- Vacuum line on a cryopump. It leads from the vessel's side neck to the roughing valve, and captured gas also leaves through it to a relief valve.
- Datum: the point where the port's axis crosses the neck's axis.
- Start: a 19.1 mm socket on the port's axis, its stop 56 mm out.
- End: a 19.1 mm flange socket, 177 mm out, facing along the neck toward the vessel. Its stop is 48.5 mm from the port's axis.
- Relief valve: a 14 mm stub, 84 mm out, square to the line and pointing away from the pump's inlet. Its throat is 11 mm and must not be starved.
- Load: 1 bar from outside, up to 0.25 bar inside, and a 0.5 kg valve on the end.
- High vacuum, leak-tight. 1,200 a year.

Both sockets take 3/4 inch tube, and they stand at right angles. One bent piece of 304L tube, 19.05 x 1.6 mm, joins them without an elbow or the two extra welds it would bring.

The bend's centre line has a 30 mm radius. That leaves 18.5 mm of straight tube before the flange, so the end enters its socket round and square. On the other side 91 mm stays straight.

The relief valve's hole lies in that long straight, its edge 56 mm before the bend begins. The tube is still round there and the stub fits evenly. The hole is 14.1 mm, drilled through one wall only, after bending, in a jig that fixes its direction to the bend.

The bore is 15.85 mm, or 197 mm². The relief throat has 95 mm², so the tube doesn't limit the gas that has to escape.

The part in OpenSCAD (millimetres):

```openscad
// Roughing tube.

$fn = 96;
eps = 0.01;

ROUGH_Z = 319;
NECK_BORE = 104;
ROUGH_D = 19.05;
ROUGH_WALL = 1.6;
ROUGH_BEND = 30;
ROUGH_X = 177;
ROUGH_FACE = 370;
KF_RECESS = 2.5;
COLLAR_START = NECK_BORE / 2 - 2;  // flared port on the neck
COLLAR_STEP = 6;                   // length of the collar's narrow bore, where the tube starts
ROUGH_START = COLLAR_START + COLLAR_STEP;
ROUGH_TOP = ROUGH_FACE - KF_RECESS - ROUGH_Z;
RELIEF_X = 84;
RELIEF_STUB = 14;
RELIEF_DEPTH = 7;


// Round bar along x that bends up to z; over lengthens both ends.
module bent_bar(d, over = 0) {
    n = $fn;
    steps = 48;
    // x, z and heading of each section
    stations = concat(
        [[ROUGH_START - over, 0, 0]],
        [for (i = [0 : steps])
            let (a = 90 * i / steps)
            [ROUGH_X - ROUGH_BEND + ROUGH_BEND * sin(a), ROUGH_BEND * (1 - cos(a)), a]],
        [[ROUGH_X, ROUGH_TOP + over, 90]]
    );
    last = len(stations) - 1;

    points = [for (s = stations, j = [0 : n - 1])
        let (t = 360 * j / n, y = d / 2 * cos(t), h = d / 2 * sin(t))
        [s[0] - h * sin(s[2]), y, s[1] + h * cos(s[2])]];
    sides = [for (i = [0 : last - 1], j = [0 : n - 1])
        let (k = (j + 1) % n)
        [i * n + k, i * n + j, (i + 1) * n + j, (i + 1) * n + k]];
    ends = [
        [for (j = [0 : n - 1]) j],
        [for (j = [n - 1 : -1 : 0]) last * n + j]
    ];

    polyhedron(points = points, faces = concat(sides, ends), convexity = 4);
}


module bent_tube(d, wall) {
    difference() {
        bent_bar(d);
        bent_bar(d - 2 * wall, over = eps);
    }
}


difference() {
    bent_tube(ROUGH_D, ROUGH_WALL);

    // relief tee, through one wall only
    translate([RELIEF_X, ROUGH_D / 2 + eps, 0])
        rotate([90, 0, 0])
            cylinder(d = RELIEF_STUB + 0.1, h = RELIEF_DEPTH + eps);
}
```
